Wanted: the shank of a levelling rod on a palletizing robot. The rod runs beside the upper arm and keeps the load level while the arm leans.

- A steel eye is joined to each end for good. The eyes' bearing centres are 710 mm apart, set by a jig.
- Each eye has a round socket for the shank, 16.5 mm in diameter and 25 mm deep. Its floor is 50 mm from the bearing's centre.
- The rod is pushed and pulled with up to 2 kN, reversing in every cycle, and is free to pivot at both ends.
- It swings with the arm, so weight counts.
- Damp hall.
- 300 a year.

A slender strut fails by buckling before it fails by stress, so the metal belongs at the outside: a tube. The sockets take 16 mm, with 0.5 mm of play for the jig to work with.

With a 3 mm wall the second moment is 2,730 mm⁴. Pinned over 710 mm, the rod buckles at π² x 210,000 x 2,730 / 710² = 11.2 kN, more than five times the load. The direct stress is 2,000 / 122 = 16 MPa. As the force reverses, the stress at the welds swings through twice that, 4,000 / 122 = 33 MPa. A tube fillet-welded into a socket stands a swing of about 40 MPa for two million cycles, and only about 29 MPa without end, so the welds and not buckling set the rod's life. If it meets the full 2 kN both ways in every cycle, the rod as drawn must be replaced after two million. At ten cycles a minute that is 3,300 hours, too few for a robot. So the wall must become 4 mm: the swing then falls to 4,000 / 151 = 26 MPa, which the welds stand without end, for 0.14 kg more, and the tube still fits the sockets. Either wall is thick enough for a sound fillet weld at the socket's mouth.

S355 welds readily to a steel eye and is stocked as tube. The length is 710 - 2 x 50 = 610 mm, from floor to floor of the sockets. It is sawn to that with a minus tolerance only, as the jig and not the tube sets the centres. The tube needs no other work before welding. The welds run all round, which shuts the damp out of the bore, and the finished rod is painted, as bare steel would rust in the hall.

CAD program (build123d, mm):

```python
"""Rear rod tube."""

from collections import namedtuple
from build123d import *

Holes = namedtuple("Holes", "kind plane points d depth through", defaults=[False])


def facing(way, at):
    """A plane that looks along "+Z", "-Y" and so on. Points on it are given by the two other coordinates, in the order x, y, z."""
    normal = Vector(*[float(axis == way[1]) for axis in "XYZ"])
    return Plane(normal * at, x_dir=(0, 1, 0) if way[1] == "X" else (1, 0, 0), z_dir=normal * (1 if way[0] == "+" else -1))


CENTRE = [(0, 0)]
UPPER_L = 710
EYE_SHANK = 75
ROD_D = 16
ROD_WALL = 3
EYE_SOCKET = Holes("seat", facing("+X", EYE_SHANK), CENTRE, ROD_D + 0.5, 25)  # a welding jig sets the distance between the eyes
ROD_START = EYE_SHANK - EYE_SOCKET.depth
length = UPPER_L

with BuildPart() as part:
    with BuildSketch(Plane.YZ.offset(ROD_START)):
        Circle(ROD_D / 2)
        Circle(ROD_D / 2 - ROD_WALL, mode=Mode.SUBTRACT)
    extrude(amount=length - 2 * ROD_START)

result = part.part
```
